- Yearly need: 20,000, each at most 20 g.
- This is the core of a suction cup. It joins the rubber to a threaded stud and seats on the gripper. Datum: its underside, z = 0, on the axis.
- Rubber hub: 37.5 mm across, moulded round the core from below the datum up to z = 7. It must not pull off.
- Stud: G3/8 male, its flat end at z = 3 and its plug's top at z = 16.7. It is driven in with 5 N m, wet with the anaerobic adhesive that locks and seals it, and has a 6.2 mm air bore. Above the plug, an 11.2 mm neck leads to a G1/4 male thread, which screws into the gripper.
- Gripper: flat seat at z = 17, 28 mm across.
- Mould: a 6.48 mm pilot enters from the stud's side. It must centre the core and keep rubber out of the air way.
- Fitter: 22 mm open-ended spanner, 12 N m, at most 20.
- Loads: 100 N along the axis; 78 N sideways, 6 mm below the datum.
- Drawing oil, up to 60 °C.

The 20 g limit settles the metal: 6.3 cm³ weighs 17 g in aluminium and 49 g in steel. It is turned from 6061-T6 bar, and the spanner flats are milled.

Two 31 mm collars with a 28 mm groove between them key into the rubber, so the bond doesn't work alone. The 29 mm flange above them ends at z = 7.2, just proud of the rubber, and gives the mould a metal face to shut on.

The air hole is reamed to 6.5 mm, a close fit on the pilot, and a countersink leads the pilot in. The 3 mm floor takes the stud's thrust: 5 N m on a wet thread (factor 0.12) gives about 2.5 kN, or 16 MPa of shear round the floor's 17 mm edge.

A 17 mm relief lets the thread tool run out. The 18.8 mm countersink leads the stud in and still leaves a shoulder inside the 25 mm boss. The flats are 21.8 mm apart and start above the flange, clear of the rubber.

The part in build123d (millimetres):

```python
"""Insert."""

from build123d import *

SHOULDER_Z = 28
G38_D = 16.662  # G3/8, stud in insert; its seven turns outlast the stud's neck
INSERT_Z = 11
INSERT_H = SHOULDER_Z - INSERT_Z
BOSS_D = 25
BOSS_EDGE = 0.4
SPANNER = 22  # ISO 272; tighten the cup to 12 N m, and never past 20, for the stud's neck
FLATS_AF = SPANNER - 0.2
FLATS_FOOT = 7.8
FLANGE_D = 29
FLANGE_TOP = 7.2
FLANGE_EDGE = 0.2
STEP_BLEND = 0.3
COLLAR_D = 31  # two collars key into the rubber
COLLAR_H = 1.5
COLLAR_EDGE = 0.3
KEY_D = 28  # the groove between the collars
KEY_W = 2
COLLARS_TOP = 2 * COLLAR_H + KEY_W
MOUTH_D = 18.8
FLOOR = 3  # takes the thrust of the tightened stud
FLOOR_HOLE_D = 6.5  # reamed: the mould's pilot centres the insert in it and keeps the rubber out
FLOOR_HOLE_EDGE = 0.15
FLOOR_SINK = 1  # countersink on the stud's side, which leads that pilot in
RELIEF_D = 17  # the G3/8 thread runs out in it
RELIEF_W = 3


def corner(sketch, point):
    """The sketch's vertex at a point."""
    return sketch.vertices().sort_by_distance(Vector(point))[0]


def insert_body():
    """The insert's turned outside: two collars, flange and boss. The rubber is moulded round it."""
    collar, key, flange, boss = COLLAR_D / 2, KEY_D / 2, FLANGE_D / 2, BOSS_D / 2
    with BuildPart() as body:
        with BuildSketch(Plane.XZ) as section:
            Polygon(
                (0, 0), (collar, 0), (collar, COLLAR_H), (key, COLLAR_H), (key, COLLAR_H + KEY_W), (collar, COLLAR_H + KEY_W),
                (collar, COLLARS_TOP), (flange, COLLARS_TOP), (flange, FLANGE_TOP), (boss, FLANGE_TOP), (boss, INSERT_H), (0, INSERT_H),
                align=None,
            )
            chamfer([corner(section, (collar, z)) for z in (0, COLLARS_TOP)], COLLAR_EDGE)
            chamfer(corner(section, (flange, FLANGE_TOP)), FLANGE_EDGE)
            fillet([corner(section, p) for p in ((flange, COLLARS_TOP), (boss, FLANGE_TOP))], STEP_BLEND)
        revolve(axis=Axis.Z)
    return body.part


body = insert_body()
hole, relief, thread, mouth = FLOOR_HOLE_D / 2, RELIEF_D / 2, G38_D / 2, MOUTH_D / 2
with BuildPart() as insert:
    add(body)
    # Air hole, thread relief, G3/8 thread and its countersink
    with BuildSketch(Plane.XZ):
        Polygon(
            (0, 0), (hole + FLOOR_HOLE_EDGE, 0), (hole, FLOOR_HOLE_EDGE), (hole, FLOOR - FLOOR_SINK), (hole + FLOOR_SINK, FLOOR),
            (relief, FLOOR), (relief, FLOOR + RELIEF_W), (thread, FLOOR + RELIEF_W),
            (thread, INSERT_H - (mouth - thread)), (mouth, INSERT_H), (0, INSERT_H),
            align=None,
        )
    revolve(axis=Axis.Z, mode=Mode.SUBTRACT)
    # Spanner flats
    with BuildSketch(Plane.XY.offset(FLATS_FOOT)):
        Rectangle(FLANGE_D, FLANGE_D)
        Rectangle(FLANGE_D, FLATS_AF, mode=Mode.SUBTRACT)
    extrude(amount=INSERT_H, mode=Mode.SUBTRACT)
    chamfer(insert.faces().sort_by(Axis.Z)[-1].outer_wire().edges(), BOSS_EDGE)

result = insert.part
```
